- Acts as the hidden nut inside a flooded PVC pipe, so that a bracket above can be screwed to it.
- Datum: the screw's axis, 132 mm from the pipe's open end.
- Pipe: 42.2 mm outside, bore between 31.3 and 32.5 mm, with a 6.6 mm hole in its top.
- Screw: M6 x 30 from above. It reaches 14.4 mm past the pipe's inner wall.
- It must be slid in from the open end, and turned until the screw finds it, by someone who cannot reach it by hand.
- Pull on the screw: about 100 N when the vehicle lands on one end.
- It should add next to no weight under water. Salt water.
- 120 a year.

Any bore the pipe may have must let it in, so the plug is 30 mm across, with chamfered ends. Tightening the screw draws it up against the inner wall.

The M6 thread runs across it, 17 mm deep, and the screw uses 14.4 mm of that. Cut in PVC, 100 N shears it at about 100 / (0.5 x π x 6 x 14.4) = 0.7 MPa, so a metal insert is needless. PVC also weighs little under water and cannot rust.

For placing, a second M6 thread, 8 mm deep, sits in one end face. A long threaded rod screwed in there pushes the plug 132 mm down the pipe. The thread is 9 mm off centre, on the side away from the cross hole, so that the rod can turn the plug as well as slide it. A length of 30 mm keeps the two holes apart. It is a short turning job with two tapped holes.

CAD program (build123d, mm):

```python
"""Skid plug. Z runs along the pipe toward its open end, and X points up; the screw's axis is the X axis."""

import math
from typing import NamedTuple
from build123d import *

class Arc(NamedTuple):
    """A point of a half section that is reached by an arc; r > 0 is convex."""
    d: float
    z: float
    r: float


class Drilled(NamedTuple):
    """A hole that runs along -Z of its place."""
    place: Location
    d: float
    depth: float
    tap: float = 0
    tap_depth: float = 0
    sink: float = 0
    flat: bool = False
    ream: bool = False


PITCH = {2: 0.4, 3: 0.5, 4: 0.7, 5: 0.8, 6: 1.0, 10: 1.0, 16: 1.5, 20: 1.5, 26: 1.5}       # M10 and over are fine threads


def tan(degrees):
    return math.tan(math.radians(degrees))


def radial(angle, r, z):
    """On a round piece at radius r and height z, with Z pointing outward."""
    return Rot(0, 0, angle) * Pos(r, 0, z) * Rot(0, 90, 0)


def axial(angle, r, z):
    return Rot(0, 0, angle) * Pos(r, 0, z)


def tapped(place, size, thread, depth=None, flat=False):
    return Drilled(place, round(size - PITCH[size], 1), depth or thread + 2 * PITCH[size], size, thread, flat=flat)


def half_section(*corners):
    """A turned piece's outline, up the outside and down the inside: (diameter, z), with a third number for a chamfer."""
    points = []
    for before, here, after in zip(corners[-1:] + corners[:-1], corners, corners[1:] + corners[:1]):
        if isinstance(here, Arc) or len(here) == 2:
            points.append(here if isinstance(here, Arc) else Arc(*here, 0))
            continue
        corner = Vector(here[0] / 2, here[1])
        for other in (before, after):
            cut = corner + (Vector(other[0] / 2, other[1]) - corner).normalized() * here[2]
            points.append(Arc(2 * cut.X, cut.Y, 0))
    return points


def section(points):
    with BuildSketch(Plane.XZ) as sketch:
        with BuildLine():
            for a, b in zip(points[-1:] + points[:-1], points):
                ends = (a.d / 2, a.z), (b.d / 2, b.z)
                RadiusArc(*ends, -b.r) if b.r else Line(*ends)
        make_face()
    return sketch.sketch


def drill(holes):
    """Cuts the holes in the part that is being built."""
    for hole in holes:
        mouth = hole.tap or hole.d
        tip = 0 if hole.flat else hole.d / 2 * tan(31)
        corners = [(0, -hole.depth - tip), (hole.d, -hole.depth)]
        if hole.tap:
            corners += [(hole.d, -hole.tap_depth), (hole.tap, -hole.tap_depth)]
        if hole.sink:
            corners += [(mouth, (mouth - hole.sink) / 2), (hole.sink, 0)]
        corners += [(hole.sink or mouth, 0.5), (0, 0.5)]
        face = Face(Wire.make_polygon([(d / 2, 0, z) for d, z in corners]))
        add(hole.place * Solid.revolve(face, 360, Axis.Z), mode=Mode.SUBTRACT)


BALLAST_D = 30
BALLAST_L = 84
SKID_PLUG_L = 30
BALLAST, SKID_PLUG = (half_section((0, -end), (BALLAST_D, -end, 1), (BALLAST_D, end, 1), (0, end)) for end in (BALLAST_L / 2, SKID_PLUG_L / 2))
SKID_PLUG_HOLES = [tapped(radial(0, BALLAST_D / 2, 0), 6, 17), tapped(axial(180, 9, SKID_PLUG_L / 2), 6, 8)]

with BuildPart() as plug:
    revolve(section(SKID_PLUG), Axis.Z)
    drill(SKID_PLUG_HOLES)

result = plug.part
```
